- Carries the push and pull of a 40 mm air piston to the tool plate: 1,257 N out, 1,056 N back.
- Datum: the plate's back face. The piston stack's front face lies 221.6 mm behind it.
- Piston stack: a 2.5 mm disc with a 12 mm hole, then a 12 mm socket 4.5 mm deep with an 11.5 x 1.5 O-ring round the rod. An M8 x 30 screw enters from behind, its head seat 11 mm behind the stack's front face.
- Plate end: an M8 x 30 bolt through 3.5 mm of plate.
- The rod runs in a 16 mm bronze bush and a 16 mm U-cup. Both are slid on over the plate end and must not be cut.
- A 6 mm gap stays between plate and body for holding the rod.
- Greased once; 3,000 a year.

The rod needs a hard, smooth surface for the seal and a shoulder to push on. It is C45, turned, ground to 15.92 mm, hard chromed and polished.

A spigot of 11.95 mm centres the disc and piston. It is 6.5 mm long, 0.5 mm short of the socket's floor, so the screw clamps the stack on the shoulder and not on the spigot's end.

Both ends have M8 threads that begin 10 mm deep, behind an 8.2 mm plain hole. This gives the screws length to stretch, and at the piston end it puts the thread in the full 16 mm section.

At the plate end, two flats 13 mm apart and 5 mm long fit the gap. The rod is necked to 15 mm there and rises on a 30 degree cone, so the seal's lip passes the flats' corners without catching.

The part in OpenSCAD (millimetres):

```openscad
// Piston rod.

$fn = 96;

STROKE = 200;
OVERTRAVEL = 0.1;
EDGE = 0.3;   // broken edges
MOUTH = 0.5;  // chamfer on the spigot's end, measured across the rod
DRILL_POINT = 140;
LEAD_ANGLE = 30;
TAP_DRILL = 6.8;  // for M8
COVER_SUNK = 5.7;
PLATE_GAP = 6;
ROD_M = 8;
ROD_THREAD = 30;
ROD_DRILL = 35;
// the rods' threads begin this deep, so that the bolts stretch and stay tight
STRETCH_L = 10;
STRETCH_PLAY = 0.2;
ROD_D = 16;
ROD_PLAY = 0.08;
ROD_FLATS = 13;
FLATS_L = 5;
// the U-cup's lip clears the flats as it is slid on over the plate end
NECK_D = 15;
NECK_L = 5.5;
SPIGOT_D = 12;
SPIGOT_L = 6.5;
SPIGOT_PLAY = 0.05;
COLLAR_T = 6.8;
BUMPER_T = 3;
TRAVEL = STROKE + OVERTRAVEL;
SHOULDER_Y = COVER_SUNK + COLLAR_T + BUMPER_T + TRAVEL;
ROD_L = PLATE_GAP + SHOULDER_Y;
LEAD = tan(LEAD_ANGLE);
eps = 0.01;

function point_length(d) = d / 2 / tan(DRILL_POINT / 2);

// A tapped or reamed hole under z = 0, with its countersink and drill point.
module blind_hole(d, core, thread, drilled) {
    rotate_extrude()
        polygon([
            [0, -drilled - point_length(core)], [core / 2, -drilled], [core / 2, -thread],
            [d / 2, -thread], [d / 2, -EDGE], [d / 2 + EDGE, 0],
            [d / 2 + EDGE, eps], [0, eps]
        ]);
}

module rod_hole() {
    blind_hole(ROD_M, TAP_DRILL, ROD_THREAD, ROD_DRILL);
    translate([0, 0, -STRETCH_L])
        cylinder(d = ROD_M + STRETCH_PLAY, h = STRETCH_L + eps);
}

r = (ROD_D - ROD_PLAY) / 2;
spigot = (SPIGOT_D - SPIGOT_PLAY) / 2;
end = ROD_L + SPIGOT_L;

module rod() {
    difference() {
        rotate_extrude()
            polygon([
                [0, 0], [NECK_D / 2 - EDGE, 0], [NECK_D / 2, EDGE], [NECK_D / 2, NECK_L],
                [r, NECK_L + (r - NECK_D / 2) / LEAD], [r, ROD_L], [spigot, ROD_L],
                [spigot, end - MOUTH / LEAD], [spigot - MOUTH, end], [0, end]
            ]);

        rotate([180, 0, 0]) rod_hole();
        translate([0, 0, end]) rod_hole();

        for (a = [0, 180])
            rotate([0, 0, a])
                translate([ROD_FLATS / 2, -ROD_D / 2, -eps])
                    cube([ROD_D, ROD_D, FLATS_L + eps]);
    }
}

rod();
```
